A pool robot scrubs tiles and liner with a roller that turns at 53 rpm while the machine moves at 0.26 m/s. This part is the renewable scrubbing surface. It goes on a rigid core 60 mm across and 179 mm long, with two lengthwise keys opposite each other, 1.2 mm high and 4.8 mm wide at the top, and a lip 62.4 mm across and 2.5 mm long at each end. The core's axis lies 52 mm above the floor, under a hood of 59 mm radius and between cheeks 96.5 mm to each side of the middle. Owners change it themselves, the moulder can't join two materials in one mould, and it must stand chlorine, salt and 35 °C. Yearly need: 40,000.

The scrubbing surface must be soft and come off by hand, so it is a one-piece TPE sleeve of 40 Shore A, injection moulded. Its 59.6 mm bore sits slightly stretched on the core. To pass the end lips it stretches by 62.4 / 59.6, or 5 %, and recesses in its ends then lock over them. Two grooves take the keys, so that it can't slip round. Being closed, it comes off only over an end of the core, and the cheeks leave just 7 mm there. So the owner first needs a screwdriver, to draw the axle and take the roller out of the robot.

Eighteen rows of fins reach a radius of 52.7 mm. The floor bends each by 0.7 mm, and 6 mm stay free under the hood. At 53 rpm they give 16 strokes a second, one for every 16 mm of travel.

The fins thin from about 2.8 mm at the root to 2 mm at the tip, which lets them bend and leave the mould. Slits divide the rows into four and seven tabs in turn, so that tabs bend singly over uneven ground and each gap is swept by the next row.

CAD program (FreeCAD, mm):

```python
"""Brush. A sleeve of 40 Shore A, stretched over its core; its rows of fins are slit into wide and narrow tabs in turn.

It is drawn about z, with its middle at z = 0; in the robot this axis lies level, 52 above the floor.
"""

import math
import FreeCAD as App
import Part
from FreeCAD import Vector

SIDES = (1, -1)
FRONT_Y, FRONT_Z = -128, 52
REAR_Y, REAR_Z = 128, 56
TRACK_SHORT = 1.6  # the robot's track, as moulded, ends so far short of each wheel; here its slope only sets the angle at which the fins are drawn
TRACK_FRONT, TRACK_REAR = (FRONT_Y + TRACK_SHORT, FRONT_Z), (REAR_Y - TRACK_SHORT, REAR_Z)  # the centres of its ends
RISE = math.degrees(math.asin((REAR_Z - FRONT_Z) / math.dist(TRACK_FRONT, TRACK_REAR)))
BRUSH_L, BRUSH_R, MAT_R, CORE_R = 179, 52.7, 32.5, 30  # the floor bends each fin by 0.7
CORE_KEY_H = 1.2
FIN_ROWS, FIN_T, FIN_PHASE, SLIT = 18, 2.2, -20 - RISE, 5.5
CORE_LIP, MAT_GRIP = 2.5, 0.2  # the lip at each end of the core; the sleeve's bore lies so far under the core's face
WIDE_SLITS, NARROW_SLITS = (-53, 0, 53), (-66, -39.6, -13.2, 13.2, 39.6, 66)


def prism(points, way):
    return Part.Face(Part.makePolygon(points + points[:1])).extrude(way)


def along(points, y0, y1):
    return prism([Vector(x, y0, z) for x, z in points], Vector(0, y1 - y0, 0))


def upright(points, z0, z1):
    return prism([Vector(x, y, z0) for x, y in points], Vector(0, 0, z1 - z0))


def post(x, y, z0, z1, d):
    return Part.makeCylinder(d / 2, z1 - z0, Vector(x, y, z0))


def turned(shape, angle):
    return shape.rotated(Vector(0, 0, 0), Vector(0, 0, 1), angle)


def ring_of(shape, count, start=0):
    return [turned(shape, start + 360 * k / count) for k in range(count)]


def brush_key(play):
    top, half = CORE_R + CORE_KEY_H + play, 2.4 + play
    return upright([(CORE_R - 0.6, -half - 0.4), (top, -half), (top + 0.03, 0), (top, half), (CORE_R - 0.6, half + 0.4)], -BRUSH_L / 2, BRUSH_L / 2)


def core_lips(play):
    lips = []
    for way in SIDES:
        z0, z1 = sorted((way * (BRUSH_L / 2 - CORE_LIP - play), way * BRUSH_L / 2))
        lips.append(post(0, 0, z0, z1, 2 * (CORE_R + CORE_KEY_H + play)))
    return lips


def slit(z):
    return along([(MAT_R + 1, z - SLIT / 2 + 0.8), (BRUSH_R + 1, z - SLIT / 2), (BRUSH_R + 1, z + SLIT / 2),
                  (MAT_R + 1, z + SLIT / 2 - 0.8)], -3, 3)


end = BRUSH_L / 2
fin = upright([(MAT_R - 1, -FIN_T / 2 - 0.3), (BRUSH_R, -FIN_T / 2 + 0.1), (BRUSH_R, FIN_T / 2 - 0.1), (MAT_R - 1, FIN_T / 2 + 0.3)], -end, end)
tip_edges = [e for e in fin.Edges if abs(e.CenterOfMass.x - BRUSH_R) < 1e-4 and e.Length > BRUSH_L / 2]
fin = fin.makeFillet(0.6, tip_edges)
rows = [fin.cut([slit(z) for z in slits]) for slits in (WIDE_SLITS, NARROW_SLITS)]

brush = post(0, 0, -end, end, 2 * MAT_R)
brush = brush.multiFuse([turned(rows[k % 2], FIN_PHASE + 360 * k / FIN_ROWS) for k in range(FIN_ROWS)]).removeSplitter()
brush = brush.cut([post(0, 0, -end, end, 2 * (CORE_R - MAT_GRIP)), *ring_of(brush_key(0.1), 2), *core_lips(0.05)]).removeSplitter()

result = brush
Part.show(result)
```
